- Two of these hold a small camera between them in an aircraft's nose, and let its tilt be set by hand.
- Datum: the camera's pivot; distances aft and up, in mm.
- The camera is 19 wide and weighs 8 g. It has an M2 thread in each side at the pivot. A spring washer, 5 across, goes under each screw head.
- A lower frame plate, 3 thick, has its top face 16.5 below the pivot. An upper one, 2 thick, has its underside 13.5 above it.
- For each of the two, each frame plate has a slot 8.2 long and 2.5 wide, centred 8.5 aft of the pivot and 10.5 to the side of the camera's middle. Nothing may stand out beyond the frame plates.
- A post ahead leaves room up to 6 in front of the pivot.
- A battery strap, 1.3 thick, crosses under the upper frame plate from 22.5 aft of the pivot.
- Tilt: 27° down to 44° up, held by friction.
- Outdoor use; 4,000 a year.

Trapped between two frame plates, this part needs no screws of its own except the camera's. It is routed from 2 mm phenolic laminate, which enters the 2.5 mm slots with room for sheet tolerance.

The body is 30 mm high, so its shoulders seat on both frame plates and fix the pivot's height. Tabs 8 mm long pass into the slots and stop 0.2 mm short of the outer faces. A cutter cannot leave a sharp inside corner, so round reliefs of 0.9 mm radius beside each tab let the shoulders sit flat.

The 2.2 mm pivot hole lies 16.5 mm above the lower shoulder. The front edge runs 5.5 mm ahead of it, clear of the post and wide enough for the washer. The plate reaches 22.5 mm aft, as far as the strap allows, which gives long shoulders against rocking. Its rear edge is drawn in by nearly 3 mm at mid-height.

CAD program (CadQuery, mm):

```python
"""Camera plate. Drawn flat: x runs aft, and y is the height above the lower frame plate. The camera's pivot is at x = -74.5, y = 16.5."""

import cadquery as cq

SIDES = (1, -1)
FOOT_H = 10
BOTTOM_T = 3
TOP_T = 2
CHEEK_T = 2
M2_HOLE = 2.2
STANDOFF_L = 30
ARM_Z = FOOT_H
CAMERA_Y = -74.5
CAMERA_Z = 26.5
CHEEK_FRONT, CHEEK_BACK, TAB_Y, TAB_L, TAB_RELIEF_R = -80, -52, -66, 8, 0.9

tab = (
    cq.Workplane("XY")
    .center(TAB_Y, (STANDOFF_L + TOP_T - BOTTOM_T) / 2)
    .rect(TAB_L, STANDOFF_L + TOP_T + BOTTOM_T - 0.4)
    .extrude(CHEEK_T)
    .edges("|Z")
    .fillet(0.6)
)

# Every sharp corner is rounded: the inside one for the cutter, outside ones for the hand.
result = (
    cq.Workplane("XY")
    .polyline([
        (CHEEK_FRONT + 3, 0), (CHEEK_BACK, 0), (CHEEK_BACK - 3, STANDOFF_L / 2), (CHEEK_BACK, STANDOFF_L), (CHEEK_FRONT + 3, STANDOFF_L),
        (CHEEK_FRONT, STANDOFF_L - 8), (CHEEK_FRONT, 8),
    ])
    .close()
    .extrude(CHEEK_T)
    .edges("|Z")
    .filter(lambda e: abs(e.Center().y - STANDOFF_L / 2) > 1)
    .fillet(1.5)
    .edges(cq.selectors.NearestToPointSelector((CHEEK_BACK - 3, STANDOFF_L / 2, CHEEK_T / 2)))
    .fillet(8)
    .union(tab)
    .pushPoints([(TAB_Y + s * (TAB_L / 2 + TAB_RELIEF_R), y) for s in SIDES for y in (0, STANDOFF_L)])
    .circle(TAB_RELIEF_R)
    .cutThruAll()  # reliefs let the shoulders seat
    .pushPoints([(CAMERA_Y, CAMERA_Z - ARM_Z)])
    .circle(M2_HOLE / 2)
    .cutThruAll()
)
```
